- Top skin of a delivery drone's central frame; a matching skin lies 30 mm below.
- Datum: frame centre, x right, y forward. Everything mirrors left to right.
- Arm roots start at (44, 0) heading along x, and at (31.4, ±100) heading 54.5° from x, outward. Each has M3 threads 5 and 27 mm along, 15.5 either side, and an M3 bolt rising at 16 that needs a thread on top.
- Leg brackets: M3 at x 51 and 70, y 29 and 43.
- Webs and spacers, M3: (63.5, −26), (63.5, −102), (70.1, 53.3), (63.9, 90.7), (58, 80), (0, 126), (0, −84), (0, −128).
- Beneath: a 58 × 104 board centred at (0, 44), removable upward; 18 × 8 plugs at (39.5, 53), (27, −75.5), (49, −75.5), reached by fingers. Leads rise at (0, 9), and the landing camera's single lead at (−8, 104).
- Rotors lift 34 N each at (290, ±463) and (460, 0). A rescue parachute pulls up with 550 N on each leg bracket, at (60.5, 43).
- Outdoors; 100 a year.

This skin works in its own plane, so a flat sheet does. In flight the worst cut lies at y = 53, beside the board's opening. Two front rotors make 68 N × 410 mm = 27.9 N m there. Over 31.5 mm between the skins' middles that is 885 N. Two strips with 57 mm² left after the screw holes carry it at 16 MPa. The parachute's pull is harsher: I estimate 122 MPa, a quarter of the yield. I choose 1.5 mm 7075, laser-cut and anodised.

The outline, 150 × 274 mm, just wraps the outermost screws. The front opening is a cross: 62 mm wide so that the 58 mm board tilts out, and 104 mm wide where the front plugs sit. Two 42 × 26 mm windows expose the other four plugs, with 9 mm free before and behind for fingers. A 22 × 12 mm window passes the leads at (0, 9). A notch 26 mm wide, cut 9.5 mm into the front edge of the board's opening, passes the landing camera's.

Screw holes are 3.4 mm. Six 4.2 mm holes take pressed-in nuts for the arms' bolts, since 1.5 mm of sheet is too thin to thread. 7075-T6 is too hard for common clinch nuts to bite, so these must be the hardened stainless kind made for hard sheet.

The part in build123d (millimetres):

```python
"""Upper plate. z = 0 is its underside, 15 mm above the frame's centre."""

from collections import namedtuple
from build123d import *

M3_CLEAR = 3.4
CLINCH_HOLE = 4.2
Arm = namedtuple("Arm", "y heading socket motor roll above hand angle")
SWEEP, FORK, LEAN = 54.5, 56, 5  # each rotor leans so that its thrust yaws the aircraft the same way as its drag
LONG_ARM, SHORT_ARM = (54, 500), (44, 460)
ARMS = {
    "front right": Arm(FORK, SWEEP, *LONG_ARM, -LEAN, -1, -1, 92),
    "middle right": Arm(0, 0, *SHORT_ARM, -LEAN, -1, -1, 29),
    "rear right": Arm(-FORK, -SWEEP, *LONG_ARM, LEAN, 1, 1, 99),
    "rear left": Arm(-FORK, SWEEP - 180, *LONG_ARM, -LEAN, 1, -1, 99),
    "middle left": Arm(0, 180, *SHORT_ARM, LEAN, -1, 1, 23),
    "front left": Arm(FORK, 180 - SWEEP, *LONG_ARM, LEAN, -1, 1, 12),
}
SOCKET_HOLES = [(x, y) for x in (5, 27) for y in (-15.5, 15.5)]
CROSS_X = 16
PLATE_T = 1.5
WAIST_X, WAIST_END = 68, -28
PLATE_SIDE = [(34, -137), (WAIST_X, -113), (WAIST_X, WAIST_END), (75, -21), (75, 50), (64, 116), (34, 137)]
Web = namedtuple("Web", "x y heading pitch windows")
SIDE_WEB = Web(63.5, -64, 90, 76, 3)
FRONT_WEB = Web(67, 72, 99.5, 38, 1)
WEB_T = 6
SPINE_SCREWS, POST_SPACERS, NOSE_SPACER = [(0, -128), (0, -84)], [(58, 80), (-58, 80)], (0, 126)
BOARD_WINDOW = (0, 60.5, 62, 80, 6)  # over the board's plugs; unscrewed from below, the board tilts out here
PLUG_WINDOWS = [(0, 62, 104, 30, 6), (38, -75.5, 42, 26, 12), (-38, -75.5, 42, 26, 12)]  # fingers reach the arms' plugs
LEG_Y = 36
BRACKET_HOLES = [(x, y) for x in (51, 70) for y in (-7, 7)]
CUT = Mode.SUBTRACT
Z = Vector(0, 0, 1)


def both_sides(side):
    """A whole outline from its right side, given from tail to nose."""
    return [*side, *[(-x, y) for x, y in reversed(side)]]


def arm_line(arm):
    return Pos(0, ARMS[arm].y) * Rot(0, 0, ARMS[arm].heading)


def root(arm):
    return arm_line(arm) * Pos(ARMS[arm].socket, 0)


def web_places(web, face=-WEB_T / 2):
    return [Pos(s * web.x, web.y) * Rot(0, 0, s * web.heading) * Rot(90, 0, 0) * Pos(0, 0, face) for s in (1, -1)]


def spot(frame, *xyz):
    return (frame * Pos(*xyz)).position


def plan(frame, x, y):
    return tuple(spot(frame, x, y))[:2]


SOCKET_SCREWS = [plan(root(a), *h) for a in ARMS for h in SOCKET_HOLES]
CROSS_BOLTS = [plan(root(a), CROSS_X, 0) for a in ARMS]
WEB_SCREWS = [plan(place, s * web.pitch / 2, 0) for web in (SIDE_WEB, FRONT_WEB) for place in web_places(web, 0) for s in (1, -1)]
BRACKET_SCREWS = [(s * x, LEG_Y + y) for s in (1, -1) for x, y in BRACKET_HOLES]
SPACERS = [*SPINE_SCREWS, *POST_SPACERS, NOSE_SPACER]
side = PLATE_SIDE
screws = []
clinched = CROSS_BOLTS
windows = [BOARD_WINDOW, *PLUG_WINDOWS, (0, 9, 22, 12, 3), (0, 100, 26, 20, 3)]

with BuildSketch() as flat:
    Polygon(*both_sides(side), align=None)
    fillet(flat.vertices(), 4)
    with Locations(*SOCKET_SCREWS, *BRACKET_SCREWS, *WEB_SCREWS, *SPACERS, *screws):
        Circle(M3_CLEAR / 2, mode=CUT)
    with Locations(*clinched):
        Circle(CLINCH_HOLE / 2, mode=CUT)
    for x, y, *size in windows:
        with Locations((x, y)):
            RectangleRounded(*size, mode=CUT)
with BuildPart() as plate:
    extrude(flat.sketch, PLATE_T, dir=Z)

result = plate.part
```
